A flexible conduit with water hoses hangs in a loop down to a slide that rises and falls 300 mm. This part anchors the conduit's lower end to the slide.

- Slide: a flat upright aluminium face, which can be drilled and tapped.
- Conduit gland: M32 x 1.5 thread, 36 mm across flats, with a nut 6 mm high. It stands upright, 28 mm tall, with its axis 32 mm in front of the slide.
- The conduit enters from above. Its hoses leave freely below.
- The gland's nut must be turned with a spanner, and the part must come off from the front.
- Worst pull of the loop: 50 N, in any direction.
- Spray and stone grit wet it constantly, and it moves with every stroke.
- Annual number: 120.

An angle bracket does this job: one leg on the slide, one level shelf for the gland. I laser-cut it from 3.04 mm mild steel, bend it once and zinc plate it against the spray.

The shelf is 50 mm wide and reaches 57 mm out. Round the 32.4 mm gland hole that leaves 8.8 mm at the sides and front. The front corners are rounded to 20 mm, so hoses and hands do not catch on them.

The 32 mm offset keeps the corners of the gland's nut 11 mm from the slide, clear of the bend. The upright leg hangs 48 mm down. Its two M5 screws are 28 mm apart and 36 mm below the shelf, so their heads stay below the nut and are reached from the front.

The worst 50 N pull is forward and down at the gland's top, with a lever of 71 mm to the screws. It bends the leg at the screw holes to about 59 MPa, low enough for constant movement.

CAD program (build123d, mm):

```python
"""Conduit hanger."""

from build123d import *

RIGHT, REAR, UP = Vector(1, 0, 0), Vector(0, 1, 0), Vector(0, 0, 1)
FRONT = -REAR
SIDES = (-1, 1)
SHEET = 3.04
CLEAR = {3: 3.4, 4: 4.5, 5: 5.5, 6: 6.6, 8: 9, 12: 13.5}
GLAND_D = 32
HANGER_OUT = 32
HANGER_SCREW = (14, -36)


def at(x=0.0, y=0.0, z=0.0, up=UP, along=None):
    """A place with its z axis along up, and its x axis along the product's x, or y if that is taken."""
    return Location(Plane((x, y, z), x_dir=along or (REAR if abs(up.X) > 0.5 else RIGHT), z_dir=up))


def drill(spots, d, depth=None):
    with Locations(*spots):
        Hole(d / 2, depth)


def inset(path, by):
    """The open path moved to its left, with mitred corners."""
    normals = [UP.cross(Vector(b) - Vector(a)).normalized() for a, b in zip(path, path[1:])]
    pairs = zip([normals[0], *normals], [*normals, normals[-1]])
    return [tuple(Vector(p) + (m + n) * (by / (1 + m.dot(n))))[:2] for p, (m, n) in zip(path, pairs)]


def folded(path, t, radii=None):
    """Section of bent sheet that lies to the left of the path; the inner radius is one thickness unless given by corner."""
    other = inset(path, t)
    with BuildSketch(mode=Mode.PRIVATE) as section:
        Polygon(*path, *other[::-1], align=None)
        for k in range(1, len(path) - 1):
            turn = (Vector(path[k]) - Vector(path[k - 1])).cross(Vector(path[k + 1]) - Vector(path[k])).Z
            inner, outer = (other[k], path[k]) if turn > 0 else (path[k], other[k])
            radius = (radii or {}).get(k, t)
            fillet(section.vertices().sort_by_distance((*inner, 0))[0], radius)
            fillet(section.vertices().sort_by_distance((*outer, 0))[0], radius + t)
    return section.sketch


with BuildPart() as hanger:
    extrude(Plane.YZ * folded([(0, HANGER_SCREW[1] - 12), (0, 0), (-HANGER_OUT - 25, 0)], SHEET), 25, both=True)
    fillet(hanger.edges().filter_by(Axis.Z).group_by(Axis.Y)[0], 20)
    drill([(0, -HANGER_OUT, 0)], GLAND_D + 0.4)
    drill([at(s * HANGER_SCREW[0], 0, HANGER_SCREW[1], FRONT) for s in SIDES], CLEAR[5])

result = hanger.part
```
